Inside the frame of a panel machine, pairs of cross members carry two vacuum pumps and an electrical cabinet. Design one member to serve all three pairs: 150 a year.

Datum is the front face of the rear beam, which is upright. In front is the back of the front beam, leaning back 20 degrees. At the member's mid-height the two are 811.9 mm apart. Its top must lie 271.6 mm above the floor and its underside no lower than 150 mm.

The pumps bolt down with M8 screws 80 and 470 mm in front of the datum, the cabinet with M8 at 80 and 260 mm. All sit on the centreline. A pump weighs 210 kg, shared by two members, and vibrates. Once the machine is built, nobody can reach inside or underneath to hold a nut.

With no access for nuts, the screws need threads in the member itself, and that sets the wall. I choose 101.6 mm square S235 tube with a 7.94 mm wall, which gives M8 just over six turns. A 5 mm wall would give four, which is thin for a vibrating pump.

Bending hardly counts. Half a pump puts 515 N on each of two screws, about 120 N m at most, or 1.5 MPa.

Three tapped holes in the top wall, 80, 260 and 470 mm from the rear end, cover both patterns, so one part fits under pumps and cabinet alike. The rear end is sawn square and the front end at 20 degrees to meet the leaning beam. The length is 811.9 mm at mid-height. Holes are drilled and tapped after the frame is welded, so weld pull can't shift them.

The model, in CadQuery:

```python
"""Mounting sill.

x runs to the rear from the front end, and z up, both from 0 at mid-height. The brief's datum is the rear end, at x = 811.9.
"""

import math
import cadquery as cq

POST = 101.6
HEAVY_TUBE = (POST, POST, 7.938)  # where it is tapped M8
BEARER_TUBE = (76.2, 44.45, 5)
LEAN, TABLE_Z = 20, 370
GRID_T = 25.4
FACE_W = -GRID_T - BEARER_TUBE[1]
BACK_W = FACE_W - POST
REAR_Y = 940
SILL_Z = 170
SILL_HOLES_Y = (470, 680, 860)
COS, TAN = (f(math.radians(LEAN)) for f in (math.cos, math.tan))


def tube(section, length, bevels=(0, 0)):
    """Box section along x from 0; a bevel leans that end's cut about y."""
    width, height, wall = section
    blank = cq.Workplane("YZ", origin=(-height, 0, 0))
    outer = blank.rect(width, height).extrude(length + 2 * height).edges("|X").fillet(2 * wall)
    inner = (
        blank.rect(width - 2 * wall, height - 2 * wall)
        .extrude(length + 2 * height)
        .edges("|X")
        .fillet(wall)
    )
    a, b = (height * math.tan(math.radians(angle)) for angle in bevels)
    ends = (
        cq.Workplane("XZ")
        .polyline([(-a, -height), (length - b, -height), (length + b, height), (a, height)])
        .close()
        .extrude(width, both=True)
    )
    return outer.cut(inner).intersect(ends)


def slope_y(w, z):
    """y, at height z, of a plane that lies w out from the leaning table's face; behind the face w is negative."""
    return (z - TABLE_Z) * TAN - w / COS


start = slope_y(BACK_W, SILL_Z + POST / 2)
holes = (
    cq.Workplane("XY")
    .pushPoints([(y - start, 0) for y in SILL_HOLES_Y])
    .circle(8 / 2)
    .extrude(POST)
)

result = tube(HEAVY_TUBE, REAR_Y - start, (LEAN, 0)).cut(holes)
```
